- One of two folding blades on a small drone's rotor that turns anticlockwise seen from above.
- Hinge: a fixed 2.6 mm pin, parallel to the rotor axis and 4.8 mm from it. The blade sits between a 4.2 mm boss below and a 4.3 mm screw head above, 3.05 mm apart, and must swing freely.
- The second blade hinges 9.6 mm away, on the opposite side.
- Rotor circle: no more than 115 mm.
- Speed: 9,000 rpm in hover, 12,500 rpm at most. Lift: 0.5 N per blade at full throttle.
- It meets grass, fingers and walls, and should bend before it breaks.
- Outdoors, dry, 0 to 40 °C.
- 400,000 a year.

A blade that must survive knocks and still have a thin trailing edge suits unfilled nylon, PA6. It bends, and it flows into the 0.3 mm edge when injection moulded.

The tip lies 50.9 mm from the hinge, for a 111 mm circle. Air speed rises with radius, so the pitch falls from 19° at 20 mm to 12.5° at 44 mm. The chord is widest, 15.8 mm, at 20 mm, where the blade measures 14.9 mm seen from above. The sections are cambered, with a round nose, and thin from 2.1 mm at the hinge to 0.6 mm at the tip.

The hub is 5.3 mm across and 2.8 mm high, which leaves 0.25 mm of end play. Its 2.8 mm bore runs loosely on the pin, so spin can pull the blade straight.

I estimate 0.7 g, centred 26 mm from the rotor axis. At 12,500 rpm it pulls 0.0007 × 1,309² × 0.026 = 31 N. Beside the bore that is 31 / (2 × 1.25 × 2.8) = 4.4 MPa, far below nylon's strength.

The part in FreeCAD (millimetres):

```python
"""Blade A."""

import FreeCAD as App
import Part
from FreeCAD import Vector
from math import radians, tan

PLAY = 0.2
HUB_D = 5.3
HUB_H = 2.8
SHOULDER_D = 2.6
FOIL = [  # station, leading edge, trailing edge, pitch angle, thickness
    (0, 2.3, -2.3, 2, 2.1), (6, 4.2, -3.6, 9, 1.75), (12, 6.6, -6.2, 15, 1.5), (20, 7.4, -7.5, 19, 1.3), (32, 6.7, -6.7, 16, 1.2),
    (44, 4.8, -3.9, 12.5, 1), (49, 3.4, -2.2, 11.5, 0.9), (50.2, 2.5, -1.3, 11.5, 0.8), (50.9, 1.3, -0.1, 11.5, 0.6)]
CHORD_Z, CAMBER, FOIL_EDGE = 1.3, 0.012, 0.3  # the trailing edge runs out to this thickness


def camber_line(pitch, across):
    return CHORD_Z + across * tan(radians(pitch)) - CAMBER * across**2


def foil_side(x, leading, trailing, pitch, thickness, side):
    """The back (side 1) or the face of a cambered section: round at the nose, thickest ahead of the middle, and thin at the tail."""
    steps, points = [k / 6 for k in range(7)], []
    for u in steps:
        across, half = leading + (trailing - leading) * u**2, FOIL_EDGE / 2 + 0.93 * (thickness - FOIL_EDGE) * u * (1 - u**4)
        points.append(Vector(x, across, camber_line(pitch, across) + side * half))
    curve = Part.BSplineCurve()
    curve.interpolate(Points=points, Parameters=steps)
    return curve


def make_blade_a():
    """For the rotors that turn anticlockwise."""
    sections = []
    for x, *sizes in FOIL:
        back, face = (foil_side(x, *sizes, side) for side in (1, -1))
        tail = Part.LineSegment(back.EndPoint, face.EndPoint)
        nose = Part.LineSegment(face.StartPoint, back.StartPoint)
        sections.append(Part.Wire([c.toShape() for c in (back, tail, face, nose)]))
    blade = Part.makeLoft(sections, True, False, False, 8)  # solid, not ruled, not closed, highest degree
    blade = blade.fuse(Part.makeCylinder(HUB_D / 2, HUB_H)).removeSplitter()
    return blade.cut(Part.makeCylinder((SHOULDER_D + PLAY) / 2, 10, Vector(0, 0, -5))).removeSplitter()


result = make_blade_a()
Part.show(result)
```
